- Closes the top of a pool robot over its filter, and lets the pump's jet out upward.
- Datum: the floor under the robot's middle; x forward, z up, in mm.
- The housing's rim is about 392 wide. It slopes from z 306 at x 42, its front, to z 264 at x -124 and on to the rear wall near x -180, whose corners are cut at 47 degrees.
- Hinge on the rear wall: a leaf 72 wide with M4 threads at y ±22, 20 above the rim; from 38.5 above the rim its top hooks 13.5 inward. Opens to 110 degrees.
- A spring catch 112 wide is glued to the front edge.
- The jet's neck, 27 by 222, centred on x 21.5, ends just below the lid.
- The filter's handle, x -90 to -74 and y ±59, tops out at z 278.6 and must not float up.
- One hand opens it. Sun, chlorine.
- 500 a year.

Sun and a sloping, faceted shape point to moulded ASA, 3 mm thick. The mould parts on the sloping rim, so the outside shows no seam.

The jet leaves through 12 slots, 81 long, in four rows. Draft narrows them from 4 at the height of the ridge to 3.8 in the rear row and 3.5 in the front one, with bars of 2.7 to 2.9 mm between rows. They are too narrow for fingers and open in the direction of pull, so they need no slides. They lie in a field sunk by 0.8.

Two ribs run fore and aft at y ±42. Their lower edges stand at z 280.5, about 2 mm above the filter's handle. They stiffen the roof and stop the filter from floating up.

A recess in the top sinks toward the rear and gives the hand a hold. At the front a lip hangs inside the edge, as wide as the catch, to be glued to it. The rear wall's top edge has a notch 73 wide, from 38 mm above the rim, for the hinge's hook. Two holes of 4.5 below it are drilled in a jig after moulding.

The model, in CadQuery:

```python
"""Filter lid."""

import math
import cadquery as cq

EDGE_R = 3.5
COVE = 1.8
SKIRT_Y = 230
HOOD_FOOT, HOOD_CROWN = (120, 201, -208, -163), (330, 195.5, -166, -107)  # z, half width, rear wall, start of the cut corner
HOOD_CORNER = 47  # angle of the cut corners in plan
SEAM_FRONT = (42, 306)
SEAM_SIDE = (-124, 264)
RIDGE, LID_TAIL, LID_LIP = (6, 326), (-178, 293), 2.5
LID_WALL, LID_GAP = 3, 0.5
LID_RIB_Y, LID_RIB_Z = 42, 280.5  # two ribs stiffen the lid and keep the filter from floating up
LID_GRIP = [(-24, 62), (-74, 17)]  # plan of the finger recess, x and half width
LOUVRE_X, LOUVRE_PITCH, LOUVRE_W, LOUVRE_L, LOUVRES = 13.5, 6.5, 4, 81, 4
LOUVRE_FIELD, FIELD_DEPTH = [(9, 126), (38, 148)], 0.8  # plan of the sunk field round them, x and half width
HINGE_W = 72
HINGE_NOTCH_DRAFT = 4
HINGE_SCREWS = [(y, z) for y in (-22, 22) for z in (-20, 20)]
CATCH_W = 112
DRAFT = 1
SIDES = (-1, 1)


def tan(degrees):
    return math.tan(math.radians(degrees))


def along(a, b, u):
    """The second coordinate of the line a to b, where the first is u."""
    return a[1] + (b[1] - a[1]) * (u - a[0]) / (b[0] - a[0])


def both_sides(half):
    """An outline that is symmetric about x, from its half at +y."""
    return half + [(x, -y) for x, y in reversed(half)]


def outline(points, inset=0, plane="XY", z=0):
    """A closed wire through the points, drawn in by inset."""
    area = sum(a[0] * b[1] - b[0] * a[1] for a, b in zip(points, points[1:] + points[:1]))
    wire = cq.Workplane(plane, origin=(0, 0, z)).polyline(points if area > 0 else points[::-1]).close()
    return wire.offset2D(-inset, "intersection") if inset else wire


def prism(points, half, inset=0, plane="XZ"):
    """An outline extruded to both sides of a plane."""
    return outline(points, inset, plane).extrude(half, both=True)


def above(origin, normal):
    """A large block on the upper side of a plane that slopes along x."""
    return cq.Workplane(cq.Plane(origin, (0, 1, 0), normal)).rect(1000, 1000).extrude(500)


def tapered(size, r, height, draft=DRAFT):
    """A rounded block that has this size at its foot and grows by the draft upward."""
    grow = height * tan(draft)
    foot = cq.Sketch().rect(*size).vertices().fillet(r)
    head = cq.Sketch().rect(size[0] + 2 * grow, size[1] + 2 * grow).vertices().fillet(r + grow)
    return cq.Workplane("XY").placeSketch(foot, head.moved(cq.Location((0, 0, height)))).loft(ruled=True)


def rib(points, t):
    """A web in the xz plane that is t thick at its lowest point and thicker above."""
    low, high = min(z for _, z in points) - 1, max(z for _, z in points) + 1
    root = t / 2 + (high - low) * tan(0.6)
    section = [(-t / 2, low), (t / 2, low), (root, high), (-root, high)]
    return prism(points, root + 1).intersect(prism(section, 300, plane="YZ"))


HOOD_LEAN = math.degrees(math.atan((HOOD_CROWN[2] - HOOD_FOOT[2]) / (HOOD_CROWN[0] - HOOD_FOOT[0])))


def seam_z(x):
    return along(SEAM_SIDE, SEAM_FRONT, x)


def hood_plan(z):
    y, rear, corner = (along((HOOD_FOOT[0], a), (HOOD_CROWN[0], b), z) for a, b in zip(HOOD_FOOT[1:], HOOD_CROWN[1:]))
    return both_sides([(260, y), (corner, y), (rear, y - (corner - rear) * tan(HOOD_CORNER))])


def hood(top, inset=0):
    """The hood's leaning walls, under a roof line."""
    plans = [outline(hood_plan(z), inset, z=z).val() for z in (HOOD_FOOT[0] - 15, HOOD_CROWN[0])]
    return cq.Workplane(obj=cq.Solid.makeLoft(plans, True)).intersect(prism(top, SKIRT_Y, inset))


def hinge_place():
    """On the hood's rear wall, at the seam, z up the wall."""
    z = seam_z(hood_plan(seam_z(-182))[2][0])
    return cq.Location((hood_plan(z)[2][0], 0, z), (0, 1, 0), HOOD_LEAN)


HINGE_HOLES = [hinge_place() * cq.Location((0, y, z), (0, 1, 0), -90) for y, z in HINGE_SCREWS]


def lid_top_z(x):
    return along(LID_TAIL, RIDGE, x)


def above_seam(up=0):
    return above((SEAM_FRONT[0], 0, SEAM_FRONT[1] + up), (SEAM_SIDE[1] - SEAM_FRONT[1], 0, SEAM_FRONT[0] - SEAM_SIDE[0]))


def rounded_edge(e):
    """The lid's outer edges at the rear, the sides and the ridge."""
    c = e.Center()
    return c.z > 240 and c.x < 15 and (c.z < 300 or abs(c.y) > 100 or c.x > 0)


def lid_body(inset=0):
    front = SEAM_FRONT[0] - LID_GAP
    body = hood([(-230, 200), (-230, lid_top_z(-230)), RIDGE, (front - 0.2, SEAM_FRONT[1] + LID_LIP + 1), (front + 2, 200)], inset)
    if inset:
        body = body.edges().filter(lambda e: e.Center().z > 240).fillet(COVE)
    else:
        body = body.edges().filter(rounded_edge).fillet(EDGE_R)
    return body.intersect(above_seam(-1 if inset else 0))


def lid_grip(wall=0):
    """The finger recess: a ramp that sinks toward the rear."""
    front = LID_GRIP[0][0]
    return (
        outline(both_sides(LID_GRIP), -wall, z=RIDGE[1])
        .extrude(-40, taper=3)
        .intersect(above((front, 0, lid_top_z(front) - wall - 1), (-0.5, 0, 1)))
    )


def hinge_notch():
    block = tapered((20, HINGE_W + 1), 0.2, 20, HINGE_NOTCH_DRAFT)
    return cq.Workplane(obj=block.val().moved(hinge_place() * cq.Location((4, 0, 38))))


def louvre_field():
    (x0, z0), (x1, z1) = RIDGE, (SEAM_FRONT[0] - LID_GAP - 0.2, SEAM_FRONT[1] + LID_LIP + 1)
    return (
        outline(both_sides(LOUVRE_FIELD), z=z0)
        .extrude(-24, taper=DRAFT)
        .intersect(above((x0, 0, z0 - FIELD_DEPTH), (z0 - z1, 0, x1 - x0)))
    )


def louvres():
    return (
        cq.Workplane("XY", origin=(0, 0, RIDGE[1]))
        .pushPoints([(LOUVRE_X + k * LOUVRE_PITCH, n * (LOUVRE_L + 3)) for k in range(LOUVRES) for n in (-1, 0, 1)])
        .rect(LOUVRE_W, LOUVRE_L)
        .extrude(-24, taper=DRAFT)
    )


def lid_moulding():
    rear, front = LID_GRIP[1][0], SEAM_FRONT[0] - LID_GAP
    recess = lid_grip(LID_WALL)
    web = rib([(-185, LID_RIB_Z), (rear + 8, LID_RIB_Z), (-38, lid_top_z(-38)), (-185, lid_top_z(-38))], 1.4)
    for side in SIDES:
        recess = recess.union(web.translate((0, side * LID_RIB_Y, 0)))
    recess = recess.intersect(lid_body(LID_WALL / 2))

    # lip for the catch
    lip = prism([(front - 3.2, SEAM_FRONT[1] + 1), (front - 0.3, SEAM_FRONT[1] + 1), (front - 0.5, SEAM_FRONT[1] - 12), (front - 3, SEAM_FRONT[1] - 12)], CATCH_W / 2)
    return (
        lid_body()
        .cut(lid_body(LID_WALL))
        .union(recess)
        .cut(lid_grip())
        .cut(louvre_field())
        .union(lip)
        .cut(louvres())
        .cut(hinge_notch())
    )


result = lid_moulding()
for place in HINGE_HOLES[1::2]:
    result = result.cut(cq.Workplane(cq.Plane(place)).circle(4.5 / 2).extrude(3 * LID_WALL / 2, both=True))
```
